- Head of a robot's counterbalance cylinder. It links the rod side to two gas bottles and closes round the rod.
- Datum: cylinder axis, and the face toward the barrel.
- Barrel: 100 mm outside, with a 98 mm end 19.5 mm long, joined for good.
- Opposite side: a gland with an 84 mm spigot 16 mm long, on four M12 at ±24 across and ±58 up.
- Bottles: 170 mm diameter, one above and one below the barrel, parallel to it. Each has an M20 x 1.5 stud 20 mm long, with a 52 mm shoulder to seal on.
- Also an M12 x 1.5 gauge, an M10 x 1 charging valve on top, and an M10 x 1 bursting disc that must blow toward the floor.
- Oil at 135 to 165 bar, 250 at the disc.
- 800 a year.

All the ports can meet in one block, which saves pipes and joints that could leak. It is milled from S355, since the barrel is welded into it.

The bottles need 85 + 50 = 135 mm from the axis to miss the barrel. I set them at 140, which leaves 5 mm. The block ends 26 mm beyond, level with their shoulders, and so is 332 mm high.

The 50 mm thickness adds up from 20 for the barrel's seat, 16 for the gland, and a gap between them where the oil enters. One 9 mm hole drilled from each end runs into that gap and crosses the bottle's port on the way. The charging valve closes the upper hole and the bursting disc the lower. The gauge taps the upper one from the side.

At 120 mm wide, 18 mm of wall stand beside the 84 mm bore: 25 x 42 / 18 = 58 MPa at 250 bar. Beside the barrel's 98 mm seat only 11 mm stand, and oil creeps round the barrel's end as far as the weld: 25 x 49 / 11 = 111 MPa. That is a third of the 335 MPa at which S355 of this thickness yields, so it holds. A cone at the bore's mouth leads the gland's seal in.

The model, in CadQuery:

```python
"""Manifold. The x axis is the cylinder's axis, the face toward the barrel lies at x = -500, and z is up."""

import math
import cadquery as cq

POINT = 140  # drill point
STOCK = 3  # height above a face that cutters clear

PORT_PITCH = 1.5
MANIFOLD_X = (-550, -500)
PORT_X = -528
BOTTLE_Z = 140
BARREL_SPIGOT = 98
SPIGOT_DEPTH = 20
HEAD_BORE = 84
BOTTLE_PORT = 20
BOTTLE_STUD = 20
MANIFOLD_HALF = 60, BOTTLE_Z + 26
SEAL_LEAD = 2  # of the bores that seals are pushed into


def along(x=0, y=0, z=0, way=1):
    """A plane that faces +x (way 1), where a sketch reads (y, z), or -x."""
    return cq.Plane(origin=(x, y, z), xDir=(0, 1, 0), normal=(way, 0, 0))


def tapped(face, points, d, core, thread, depth):
    """Cutters for like tapped holes that enter at a face."""
    r = core / 2
    bit = (
        cq.Workplane("XZ")
        .polyline([
            (0, STOCK),
            (d / 2, STOCK),
            (d / 2, -thread),
            (r, -thread),
            (r, -depth),
            (0, -depth - r / math.tan(math.radians(POINT / 2))),
        ])
        .close()
        .revolve(360, (0, 0, 0), (0, 1, 0))
        .val()
    )
    return cq.Workplane(face).pushPoints(points).eachpoint(lambda place: bit.moved(place), True)


manifold = (
    cq.Workplane(along(MANIFOLD_X[0]))
    .rect(2 * MANIFOLD_HALF[0], 2 * MANIFOLD_HALF[1])
    .extrude(MANIFOLD_X[1] - MANIFOLD_X[0])
)

# barrel and gland seats
manifold = manifold.cut(
    cq.Workplane(along(MANIFOLD_X[1] - SPIGOT_DEPTH)).circle(BARREL_SPIGOT / 2).extrude(SPIGOT_DEPTH + 1)
)
manifold = manifold.cut(
    cq.Workplane(along(MANIFOLD_X[0] - 1)).circle(HEAD_BORE / 2).extrude(MANIFOLD_X[1] - MANIFOLD_X[0])
)

# cone at the gland bore's mouth, at 30 degrees
lead = cq.Solid.makeCone(
    HEAD_BORE / 2 + SEAL_LEAD * math.tan(math.radians(30)),
    HEAD_BORE / 2,
    SEAL_LEAD,
    cq.Vector(MANIFOLD_X[0], 0, 0),
    cq.Vector(1, 0, 0),
)
manifold = manifold.cut(cq.Workplane(obj=lead))

# gland bolts, M12
manifold = manifold.cut(
    tapped(along(MANIFOLD_X[0], way=-1), [(24, 58), (-24, 58), (-24, -58), (24, -58)], 12, 10.2, 26, 31)
)

# bottle ports and plugged cross drillings
for side in (1, -1):
    bottle = along(MANIFOLD_X[1], 0, side * BOTTLE_Z)
    manifold = manifold.cut(
        tapped(bottle, [(0, 0)], BOTTLE_PORT, BOTTLE_PORT - PORT_PITCH, BOTTLE_STUD + 3, 32)
    )
for side in (1, -1):
    plug = cq.Plane(origin=(PORT_X, 0, side * MANIFOLD_HALF[1]), xDir=(1, 0, 0), normal=(0, 0, side))
    manifold = manifold.cut(tapped(plug, [(0, 0)], 10, 9, 14, MANIFOLD_HALF[1] - HEAD_BORE / 2 + 2))

# dial port
DIAL_AT = cq.Plane(origin=(PORT_X, -MANIFOLD_HALF[0], 95), xDir=(1, 0, 0), normal=(0, -1, 0))
manifold = manifold.cut(tapped(DIAL_AT, [(0, 0)], 12, 12 - PORT_PITCH, 15, MANIFOLD_HALF[0]))

result = manifold
```
